- Guides a small drive unit on its bracket in two directions at right angles, while one M5 clamp stud is loose.
- Datum: the stud's axis and the underside of the drive's 2 mm base plate.
- The base plate has a slot 8 mm wide and 34 mm long, round at its ends. The drive must move 7 mm to each side along it.
- On top of the base plate lies the stud's plate, 14 mm square and 3 mm thick. It must not turn with the stud, and nothing may stand higher than it.
- Below is a steel fork, 26 mm wide and 2.5 mm thick, with 5.5 mm between its tines for the stud, which runs at right angles to the slot. A nut bears on its underside.
- Clamp force: up to 2,000 N.
- Indoors, wiped clean. 1,000 a year.

All three guides can go on one plate, so it is a single moulding. The plate is 28 × 32 mm and 1.5 mm thick, and lies between base plate and fork. The clamp's pull passes close round the stud: the stud's plate bears on a strip 3 mm wide and 14 mm long at each side of the base plate's slot, and the fork's slot leaves 8.5 mm of that length supported. That is some 50 mm², so 2,000 N gives about 40 MPa. Glass-filled nylon stands about 100 MPa even when damp, so it carries this.

On top, a key 7.7 mm wide and 20 mm long runs in the 34 mm slot, which leaves exactly 7 mm each way. It is 1.7 mm high, below the base plate's top, so the stud's plate clamps metal and not the key. At its ends two horns rise another 2 mm, 14.4 mm apart, and stop the square plate from turning.

Underneath, four lugs stand 26.4 mm apart beside the fork. They are 2.3 mm high, less than the fork's thickness, so they never meet what is clamped below.

The part in CadQuery (millimetres):

```python
"""Slider. Its key runs across in the base plate, and its four lugs run along the fork."""

import cadquery as cq

CHASSIS_THICK = 2
STUD_D = 5
STUD_PLATE = 14
KEY_SIZE, SLIDER_SIZE, SLIDER_THICK, LUGS, KEY_HORNS = (8, 20), (28, 32), 1.5, 8.5, 2
BRACKET_WIDTH = 26
BRACKET_THICK = 2.5

plate = (
    cq.Workplane("XY")
    .rect(*SLIDER_SIZE)
    .extrude(-SLIDER_THICK)
    .edges("|Z")
    .fillet(1.5)
)

key = (
    cq.Workplane("XY")
    .slot2D(KEY_SIZE[1], KEY_SIZE[0] - 0.3, 90)
    .extrude(CHASSIS_THICK - 0.3 + KEY_HORNS)
)
# they keep the stud's plate from turning with the nut
horn_gap = (
    cq.Workplane("XY", origin=(0, 0, CHASSIS_THICK - 0.3))
    .rect(STUD_PLATE, STUD_PLATE + 0.4)
    .extrude(KEY_HORNS + 1)
)

lug_profile = (
    cq.Sketch()
    .rarray(2 * LUGS, BRACKET_WIDTH + 0.4 + 2.2, 2, 2)
    .rect(3, 2.2)
    .reset()
    .vertices()
    .fillet(0.5)
)
lugs = (
    cq.Workplane("XY", origin=(0, 0, -SLIDER_THICK))
    .placeSketch(lug_profile)
    .extrude(-BRACKET_THICK + 0.2)
)

slider = (
    plate.union(key.cut(horn_gap))
    .union(lugs)
    .faces(">Z")
    .workplane(origin=(0, 0, 0))
    .hole(STUD_D + 0.2)
)

result = slider
```
